- In a milling machine's feed gearbox, passes the rapid traverse from the input shaft to the clutch shaft, so that both turn the same way.
- Driving gear: 42 teeth, module 2, 68 mm from the idler's axis. Driven wheel: 35 teeth, 61 mm from it. Both are 12 mm wide.
- Axle: a fixed, hardened stud of 20 mm, with a drawn-cup needle bearing 20 x 26 x 12.
- Datum: the stud's shoulder. A circlip lies 12.2 mm from it; the two other gears begin at 1.1 mm.
- Load: the driven wheel's clutch passes up to 50 N m, so 50 / 0.035 = 1.43 kN on the teeth.
- Turns at 840 rpm whenever the feed motor runs, in splashed oil.
- 300 a year.

Two gears in direct mesh turn opposite ways, so a third has to sit between them. Its tooth number does not change the ratio; the stud's place sets it. A pitch radius of 68 - 42 = 26 mm at module 2 gives 26 teeth.

The gear is 12 mm wide, which leaves 0.2 mm of end play on the stud, and 11 mm of the teeth are in mesh. The root sees about 1430 / (11 x 2 x 0.35) = 186 MPa. On an idler each tooth is pushed on one flank and then on the other, so this stress reverses every turn. That is why I choose case-hardened 20MnCr5, turned and hobbed.

The bore is ground after hardening, to 25.97 mm. The thin cup of the needle bearing takes its roundness from it, and the 0.03 mm of interference alone holds the cup. Between bore and tooth roots there are 10.5 mm of steel, so the press fit hardly strains the teeth. A hub would find no room between shoulder and circlip.

The model, in build123d:

```python
"""Rapid idler; z = 0 is its end face toward the stud's shoulder, 0.1 mm clear of it, and z runs toward the circlip."""

from math import acos, atan2, cos, degrees, dist, pi, radians, sin, tan
from build123d import *

CUT, KEEP = Mode.SUBTRACT, Mode.INTERSECT
UP = (Align.CENTER, Align.CENTER, Align.MIN)
WAYS = {"+x": (1, 0, 0), "-x": (-1, 0, 0), "+y": (0, 1, 0), "-y": (0, -1, 0), "+z": (0, 0, 1), "-z": (0, 0, -1)}
NEXT = {"x": "+y", "y": "+z", "z": "+x"}


def place(x, y, z, way="+z", spin=0):
    """Where a round piece lies: its own z points along way, its own x along the next axis (x: y, y: z, z: x), turned by spin."""
    return Plane((x, y, z), x_dir=WAYS[NEXT[way[1]]], z_dir=WAYS[way]).location * Rot(0, 0, spin)


def point(axis, at, along):
    """The point at `along` on a line parallel to axis; at: the two other coordinates, in the order x, y, z."""
    k = "xyz".index(axis)
    return (*at[:k], along, *at[k:])


def polar(r, angle, centre=(0, 0)):
    return (centre[0] + r * cos(radians(angle)), centre[1] + r * sin(radians(angle)))


def outline(corners):
    """A face through corners (u, v) or (u, v, radius)."""
    face = Face(Wire.make_polygon([c[:2] for c in corners]))
    for u, v, r in (c for c in corners if len(c) == 3 and c[2]):
        face = face.fillet_2d(r, [min(face.vertices(), key=lambda corner: dist((corner.X, corner.Y), (u, v)))])
    return face if face.normal_at().Z > 0 else -face


def prism(axis, corners, start, end, mode=Mode.ADD):
    """Extrudes an outline (or a sketch) along an axis; it is drawn in the two other coordinates, in the order x, y, z."""
    face = outline(corners) if isinstance(corners, list) else corners
    plane = {"x": Plane.YZ, "y": Plane.XZ, "z": Plane.XY}[axis]
    extrude(face.moved(Pos(point(axis, (0, 0), start)) * plane.location), amount=end - start, dir=WAYS["+" + axis], mode=mode)


def bosses(axis, spots, d, start, end, mode=Mode.ADD):
    """Cylinders along an axis, one at each spot."""
    with Locations([place(*point(axis, at, min(start, end)), "+" + axis) for at in spots]):
        Cylinder(d / 2, abs(end - start), align=UP, mode=mode)


def holes(axis, spots, d, start, end):
    bosses(axis, spots, d, start, end, CUT)


def lathe(profile, mode=Mode.ADD):
    """Revolves a profile of (diameter, z) or (diameter, z, radius) about z."""
    revolve(outline([(p[0] / 2, *p[1:]) for p in profile]).moved(Plane.XZ.location), Axis.Z, mode=mode)


def stepped(steps, bore=0, start=0, edge=0.5):
    """Turns steps of (diameter, z at which it ends) from z = start, with both ends chamfered."""
    profile, z = [], start
    for d, end in steps:
        profile += [(d, z), (d, end)]
        z = end
    first, last = steps[0][0], steps[-1][0]
    lathe([(bore, start), (first - 2 * edge, start), (first, start + edge), *profile[1:-1], (last, z - edge), (last - 2 * edge, z), (bore, z)])


def spline_section(size, turn=0):
    """The bore of a hub with straight-sided splines: size is (count, minor, major, width)."""
    count, minor, major, width = size
    with BuildSketch(mode=Mode.PRIVATE) as sketch:
        with PolarLocations(0, count // 2, turn, 180):
            Rectangle(major + 2, width)
        Circle(major / 2, mode=KEEP)
        Circle(minor / 2)
    return sketch.sketch


def broach(bore, start, end, turn=0, key=None):
    """A hub's bore: a diameter, a spline size, or (diameter, "key") with a DIN 6885 keyway; key: the smaller shaft whose key a thin hub takes."""
    if not isinstance(bore, tuple):
        return holes("z", [(0, 0)], bore, start, end)
    if len(bore) == 4:
        return prism("z", spline_section(bore, turn=turn), start, end, CUT)
    width, height, sunk = key_size(key or bore[0])
    with BuildSketch(mode=Mode.PRIVATE) as keyed:
        Circle(bore[0] / 2)
        Rectangle(bore[0] / 2 + height - sunk + 0.3, width, turn, align=(Align.MIN, Align.CENTER))
    prism("z", keyed.sketch, start, end, CUT)


def key_size(d):
    """DIN 6885: width, height and depth in the shaft."""
    return next(size for most, size in KEYS if d <= most)


def half_tooth(module, teeth, r):
    """Half the angle that an involute tooth of 20 degrees takes at radius r, in degrees."""
    base = module * teeth / 2 * cos(radians(20))
    involute = lambda a: tan(a) - a
    return degrees((pi / 2 - BACKLASH) / teeth + involute(radians(20)) - involute(acos(min(1, base / r))))


def tooth_edges(module, teeth, mid):
    """One involute tooth with the hob's root fillets, and the floor of the gap after it."""
    pitch, gap = module * teeth / 2, 180 / teeth
    root, tip = pitch - 1.25 * module, pitch + module
    land = gap - degrees(0.1 * module / root)
    rise, fall = ([polar(r, mid + side * half_tooth(module, teeth, r)) for r in (root + (0.38 + 3 / teeth) * module, pitch, tip)] for side in (-1, 1))
    return [Edge.make_tangent_arc(polar(root, mid - land), polar(1, mid - land + 90), rise[0]), Edge.make_three_point_arc(*rise),
            Edge.make_three_point_arc(rise[2], polar(tip, mid), fall[2]), Edge.make_three_point_arc(*fall[::-1]),
            Edge.make_tangent_arc(polar(root, mid + land), polar(1, mid + land - 90), fall[0]),
            Edge.make_three_point_arc(*(polar(root, mid + angle) for angle in (land, gap, 2 * gap - land)))]


def gear_section(module, teeth, phase=0):
    """One of the teeth points to the angle phase."""
    with BuildSketch(mode=Mode.PRIVATE) as sketch:
        add(Face(Wire([edge for k in range(teeth) for edge in tooth_edges(module, teeth, phase + 360 * k / teeth)])))
    return sketch.sketch


def toothed_rim(module, teeth, width, phase=0, shifts=False):
    """Teeth from z = 0 to width; those that slide into mesh are chamfered at both ends."""
    if not shifts:
        return prism("z", gear_section(module, teeth, phase), 0, width)
    over, under, lead = module * (teeth + 2.5), module * (teeth - 0.5), 0.6 * module
    edges = tooth_edges(module, teeth, 180)
    with BuildPart(mode=Mode.PRIVATE) as tooth:
        prism("z", Face(Wire([*edges, Edge.make_line(edges[-1] @ 1, (0, 0)), Edge.make_line((0, 0), edges[0] @ 0)])), 0, width)
        lathe([(0, -lead), (2 * under - over, -lead), (over, lead), (over, width - lead), (2 * under - over, width + lead), (0, width + lead)], KEEP)
    skin = tooth.faces().filter_by(lambda face: face.geom_type != GeomType.PLANE or abs(face.normal_at().Z) > 0.5)
    add(Solid(Shell([at * face for at in PolarLocations(0, teeth, phase - 180).local_locations for face in skin])))


def meshed(teeth, mate_teeth, toward=0, mate_phase=0):
    """The phase at which a wheel meshes with its mate; toward: the angle at which it lies, seen from the mate."""
    return (toward + 180 + (180 + (toward - mate_phase) * mate_teeth) / teeth) % (360 / teeth)


def driven(pair, toward=0):
    """The phase of a pair's second wheel, when the first has none."""
    return meshed(pair[1], pair[0], toward)


def beside(centre, distance, angle):
    """A shaft's place (x, z) from its neighbour's; the angle counts from +z toward +x."""
    return (centre[0] + distance * sin(radians(angle)), centre[1] + distance * cos(radians(angle)))


def bearing_of(to, centre):
    return degrees(atan2(to[0] - centre[0], to[1] - centre[1]))


def between(first, a, second, b, side):
    """The place of a shaft that lies a from the first and b from the second."""
    c = dist(first, second)
    return beside(first, a, bearing_of(second, first) + side * degrees(acos((a * a + c * c - b * b) / (2 * a * c))))


def centres(module, pair):
    return module * sum(pair) / 2


PRESS = 0.03
BACKLASH = 0.05  # off each tooth, in modules
KEYS = [(17, (5, 5, 3)), (22, (6, 6, 3.5)), (30, (8, 7, 4)), (38, (10, 8, 5))]  # DIN 6885, by largest shaft
FIRST_PAIRS = [(29, 55), (34, 50), (24, 60)]  # the feed's first group, module 2; the drivers slide
RANGE_PAIRS = [(18, 72), (60, 30)]  # the feed's range group, module 2; the driven gears slide
FEED_INPUT, FEED_OUTPUT = (24, 66), (18, 72)
RAPID_TRAIN, RAPID_CENTRES = (42, 26, 35), 88  # two meshes against the feed's four, so that rapid and feed run the same way
FEED_SECOND_PAIRS = [(35, 49), (50, 34), (23, 61)]  # the feed's second group, module 2; the drivers slide
FEED_MOTOR_AT = (-30, -305)
FEED_1 = beside(FEED_MOTOR_AT, centres(2, FEED_INPUT), -90)
FEED_2 = beside(FEED_1, centres(2, FIRST_PAIRS[0]), -135)
FEED_3 = beside(FEED_2, centres(2, FEED_SECOND_PAIRS[0]), -75)
FEED_4 = beside(FEED_3, centres(2, RANGE_PAIRS[0]), 15)
FEED_5 = between(FEED_4, centres(2, FEED_OUTPUT), FEED_1, RAPID_CENTRES, -1)
RAPID_IDLER = between(FEED_1, centres(2, RAPID_TRAIN[:2]), FEED_5, centres(2, RAPID_TRAIN[1:]), -1)
RAPID_IDLER_PHASE = driven(RAPID_TRAIN[:2], bearing_of(RAPID_IDLER, FEED_1))
FEED_WIDTH = 12
NEEDLE_BEARING = (26, 20, 12)
module = 2
teeth = RAPID_TRAIN[1]
width = FEED_WIDTH
bore = NEEDLE_BEARING[0] - PRESS
phase = RAPID_IDLER_PHASE
hub = None
shifts = False

d, start, end = hub or (0, 0, width)
with BuildPart() as gear:
    toothed_rim(module, teeth, width, phase, shifts)
    if hub:
        stepped([(d, end)], start=start)
    broach(bore, min(start, 0), max(end, width))

result = gear.part
```
